Under a small quadcopter's 1.7 mm frame plate, this piece holds a battery 17.5 mm wide, 14.3 mm high and up to 40 g, and the aircraft lands on it. It hangs from two keyholes centred 8.8 mm either side of the plate's middle, each a 4.6 mm round seat on a 2.8 mm wide slot that runs sideways from 3.2 to 14.2 mm; a circuit board leaves 3.6 mm free above the plate. Full thrust pulls the battery down with 2.2 N, crashes jerk it in every direction, staff must fit the holder without tools, and 6,000 are needed a year.

The battery must stay tight through crashes, so the holder works as a spring. I mould it in TPU, which stretches and also softens landings.

A tray 11 mm long has a 1 mm floor and low lips. Two straps, 5 mm wide and 1 mm thick, rise from it. The space inside is 16.4 x 13 mm, smaller than the battery, so the straps stretch and pull it up against the plate. The 2.2 N adds only 1.1 N / 5 mm² = 0.22 MPa in each strap.

Each strap ends in a 7 mm shoulder, a neck and a T-head of 9.6 x 2.6 mm. Twisted a quarter turn, the head passes the 2.8 mm slot; released, it lies across it. The neck is 4.2 mm wide, so it sits in the round seat and can't slide along the slot. The head ends 2.1 mm above the plate, clear of the board.

The part in CadQuery (millimetres):

```python
"""Holder 750."""

import cadquery as cq

PLATE_T = 1.7
KEY_X = 8.8
HOLDER_WALL, HOLDER_L, STRAP_W, STRAP_BOW = 1, 11, 5, 0.5
HOLDER_750 = (18.4, 14)
NECK_T, NECK_W, SHOULDER_W, KEY_PLAY = 1.4, 4.2, 7, 0.1  # the neck is wider than the keyhole's slot
TEE_L, TEE_W, TEE_H = 9.6, 2.6, 2
LOW = (True, True, False)


def make_holder(width, height):
    half, w, lip = width / 2, HOLDER_WALL, 2.2
    inner, outer, deck = KEY_X - NECK_T / 2, KEY_X + NECK_T / 2, height + PLATE_T + KEY_PLAY
    channel = (
        cq.Workplane("XY", origin=(0, 0, w))
        .box(width - 2 * w, HOLDER_L, lip, centered=LOW)
        .edges("|Y and <Z")
        .fillet(0.4)
    )
    tray = (
        cq.Workplane("XY")
        .box(width, HOLDER_L, lip, centered=LOW)
        .edges("|Y and <Z")
        .fillet(0.8)
        .cut(channel)
    )
    strap = (
        cq.Workplane("XZ")
        .moveTo(half, lip)
        .threePointArc((half + STRAP_BOW, height / 2), (outer, height - w))
        .lineTo(outer - w, height - w)
        .threePointArc((half - w + STRAP_BOW, height / 2), (half - w, lip))
        .close()
        .extrude(STRAP_W / 2, both=True)
    )
    # Each strap ends in a shoulder, a neck and a T-head. Twisted a quarter turn, the head passes its keyhole; let go, it lies across it
    shoulder = (
        cq.Workplane("XZ")
        .polyline([(outer - w, height - w), (outer, height - w), (outer, height), (inner, height), (inner, height - w / 2)])
        .close()
        .extrude(SHOULDER_W / 2, both=True)
    )
    neck = cq.Workplane("XY", origin=(KEY_X, 0, height)).box(NECK_T, NECK_W, deck - height, centered=LOW)
    tee = (
        cq.Workplane("XY", origin=(KEY_X, 0, deck))
        .box(TEE_W, TEE_L, TEE_H, centered=LOW)
        .edges("|Y")
        .fillet(0.4)
    )
    strap = strap.union(shoulder).union(neck).union(tee)
    return tray.union(strap).union(strap.mirror("YZ"))


result = make_holder(*HOLDER_750)
```
